An upright thruster works in the starboard half of our underwater vehicle's bow. Design the tunnel that carries it. Datum: hull axis; y aft from the front of the dome's band.

- Thruster: axis 140 mm out, y 228; body 88 mm, put in from below before the skin goes on. It bolts up against a face 36 mm above the axis: 62 mm pilot, four M5 on 75 mm, at 45 degrees to the connector. The propeller above is 146 mm. A connector points forward, 157 mm below the axis.
- Neck: 70 mm tube on the axis, M6 threads in its side at y 140 and 316.
- Skin: 244 mm inner radius, ending at y 285; M4 screws at y 275, 95 and 173 degrees from the top. It is cut away at the tunnel's mouths. A tongue lies under it at the top, 6 degrees to each side and down to 234 mm radius.
- Hull: 205 mm radius from y 309, with a side flange 40 mm high reaching 228 mm out.
- Cables pass beside the centre plane, 82 mm above and 112 mm below the axis. One of 7 mm drops on the centre plane at y 297, out through the keel.

Loads: 100 N thrust either way, 4 N m, 6 kg of thruster, half the dome and skin. Lamp light must not pass aft. Twelve a year.

The tunnel, the thruster's mount, the neck joint, a light screen and the closure to the hull all meet here. At twelve a year, with a hand for each side, I print them as one piece in PA12 and paint it.

The bore is 150 mm, 2 mm clear of the propeller, with a 3 mm wall that ends at the skin. Four vanes, 12 × 12 mm, hold a ring for the thruster's flange. A 34 mm slot in the front wall, open at the bottom, lets the connector rise with the body.

A saddle 32 mm thick bears on the neck's side; its two ears take M6 screws 176 mm apart, which resist the motor's torque. A 3 mm web across the bow keeps the lamp's light from passing aft, and has half a slot for each cable way. With a straight edge 226 mm from the axis, and inboard of the tunnel only, it would leave up to 18 mm open to the skin above and below, and 26 mm between tunnel and skin outboard. So it runs on to 238 mm radius on both sides of the tunnel, but only to 228 mm within 8 degrees of the top, where the tongue lies. Black rubber 2 mm thick, glued to web and tunnel, closes the cable ways and the gap between the two hands. Each cable has its own hole in the rubber, 1 mm smaller than the cable, with a slit to lay it in; a slit alone would gape beside it. The rubber also stands out past the web's edge as a lip, to 245 mm radius, or 235 mm under the tongue, so that it bends against skin and tongue and leaves no gap there. It is cut from sheet; the model below is the printed piece alone. At the rear, 3 mm walls step from the skin down to the hull, and a solid block 40 mm high carries its flange on; both end 0.5 mm short. Two bosses with 5 mm holes take hot-set M4 inserts for the skin's screws.

CAD program (CadQuery, mm):

```python
"""Starboard duct."""

from math import cos, radians, sin, tan
import cadquery as cq

SIDES = (-1, 1)  # starboard, port
CLEAR = {3: 3.4, 4: 4.5, 5: 5.5, 6: 6.6, 8: 9, 10: 11, 16: 17}
COLLAR_R = 247
COLLAR_WALL = 3
COLLAR_REAR = 285
COLLAR_IN = COLLAR_R - COLLAR_WALL
NECK_D = 70
LINK_Z = 82
MOUTH_R = 205
THROAT_Y = 309
LEDGE = 20
LEDGE_EDGE = 6
SHELL_GAP = 1
FLANGE_NOSE = (228, 355)
DUCT_X, DUCT_Y, DUCT_BORE, DUCT_WALL = 140, 228, 150, 3
DUCT_EAR, DUCT_EAR_X, DUCT_SADDLE, LIFT_POD_Z, CONNECTOR_SLOT = 88, 46, (25, 32), 20, 34
DUCT_WEB, DUCT_WAYS, DUCT_WAY_H = 238, [(LINK_Z, 30), (-112, 50)], 16  # height and width of each way for cables
TONGUE_WEB, TONGUE_ANGLE = 228, 8  # the web's radius under the tongue, and how far it holds, in degrees from the top
DUCT_SCREW_Y, DUCT_SCREWS, DUCT_BACK = 275, (95, 173), (8, 178)  # degrees from the top
POD_D = 88
CARRIER_FACE, CARRIER_PILOT, SPIDER_T, SPIDER_PCD = 16, 62, 12, 75
POD_PORT_Z = -177
VANE = 6


def on_hull(r, angle):
    """A point at an angle from the top toward port."""
    return r * sin(radians(angle)), r * cos(radians(angle))


def across(y):
    """A sketch plane with x to port and its y up, which extrudes forward from y."""
    return cq.Workplane("XZ", origin=(0, y, 0))


def sector(inner, outer, first, last, y, thick):
    middle = (first + last) / 2
    return (
        across(y)
        .moveTo(*on_hull(inner, first))
        .lineTo(*on_hull(outer, first))
        .threePointArc(on_hull(outer, middle), on_hull(outer, last))
        .lineTo(*on_hull(inner, last))
        .threePointArc(on_hull(inner, middle), on_hull(inner, first))
        .close()
        .extrude(thick)
    )


axis, (first, last), (root, height), throat = (DUCT_X, DUCT_Y), DUCT_BACK, DUCT_SADDLE, THROAT_Y - 0.5

part = cq.Workplane("XY").center(*axis).circle(DUCT_BORE / 2 + DUCT_WALL).extrude(COLLAR_R, both=True)
for end, width in ((DUCT_EAR_X, 2 * DUCT_EAR + 20), (DUCT_X, DUCT_BORE - 20)):
    part = part.union(
        cq.Workplane("XY").center((root + end) / 2, DUCT_Y).rect(end - root, width).extrude(height / 2, both=True)
    )

# glued-on rubber closes the ways, and the gap from here to the skin
web_y = DUCT_Y + DUCT_WALL
web = (
    across(web_y)
    .circle(DUCT_WEB)
    .extrude(DUCT_WALL)
    .intersect(across(web_y).center((SHELL_GAP + COLLAR_R) / 2, 0).rect(COLLAR_R, 2 * COLLAR_R).extrude(DUCT_WALL))
)
for z, width in DUCT_WAYS:
    web = web.cut(across(web_y).center(0, z).slot2D(width, DUCT_WAY_H).extrude(DUCT_WALL))
part = part.union(web).cut(sector(TONGUE_WEB, COLLAR_R, -TONGUE_ANGLE, TONGUE_ANGLE, web_y, DUCT_WALL))

for outer, rear in ((COLLAR_R, COLLAR_REAR), (MOUTH_R, throat)):
    part = part.union(sector(MOUTH_R - DUCT_WALL, outer, first, last, rear, rear - COLLAR_REAR + DUCT_WALL))

# the flange runs on to the collar
flange = FLANGE_NOSE[0] - MOUTH_R + 2 * LEDGE_EDGE
part = part.union(
    across(throat)
    .center(FLANGE_NOSE[0] - flange / 2, 0)
    .rect(flange, 2 * LEDGE)
    .extrude(throat - COLLAR_REAR + DUCT_WALL)
    .edges("|Y")
    .fillet(LEDGE_EDGE)
)

boss = cq.Workplane("XY").box(16, 2 * (COLLAR_REAR - DUCT_SCREW_Y), 24).translate((0, DUCT_SCREW_Y, COLLAR_R - 12))
for a in DUCT_SCREWS:
    part = part.union(boss.rotate((0, 0, 0), (0, 1, 0), a))

part = (
    part.cut(cq.Workplane("XY").center(*axis).circle(DUCT_BORE / 2).extrude(COLLAR_R, both=True))
    .intersect(across(500).circle(COLLAR_IN - 0.1).extrude(1000))
    .cut(across(500).circle(NECK_D / 2).extrude(1000))
    .cut(
        across(DUCT_Y)
        .center(DUCT_X, -COLLAR_R)
        .slot2D(2 * (COLLAR_R + LIFT_POD_Z + POD_PORT_Z) + CONNECTOR_SLOT, CONNECTOR_SLOT, 90)
        .extrude(DUCT_BORE)
    )
)

spider = cq.Workplane("XY", origin=(*axis, LIFT_POD_Z + CARRIER_FACE))
hub = (
    spider.circle(POD_D / 2)
    .circle(CARRIER_PILOT / 2 + 0.25)
    .polarArray(SPIDER_PCD / 2, 45, 360, 4)
    .circle(CLEAR[5] / 2)
    .extrude(SPIDER_T)
)
vanes = (
    cq.Workplane("XY", origin=(*axis, LIFT_POD_Z + CARRIER_FACE))
    .polarArray((POD_D + DUCT_BORE) / 4, 0, 360, 4)
    .rect((DUCT_BORE - POD_D) / 2 + 4, 2 * VANE)
    .extrude(SPIDER_T)
)
part = part.union(hub).union(vanes)

part = part.cut(
    cq.Workplane("YZ", origin=(DUCT_EAR_X, DUCT_Y, 0))
    .pushPoints([(s * DUCT_EAR, 0) for s in SIDES])
    .circle(CLEAR[6] / 2)
    .extrude(-14.5)
)
screw_r, screw_end = 5 / 2, COLLAR_IN - 11
screw = (
    across(DUCT_SCREW_Y)
    .polyline([
        (0, COLLAR_IN),
        (screw_r, COLLAR_IN),
        (screw_r, screw_end),
        (0, screw_end - screw_r * tan(radians(31))),
    ])
    .close()
    .revolve(360, (0, 0, 0), (0, 1, 0))
)
for a in DUCT_SCREWS:
    part = part.cut(screw.rotate((0, 0, 0), (0, 1, 0), a))

result = part.mirror("YZ")
```
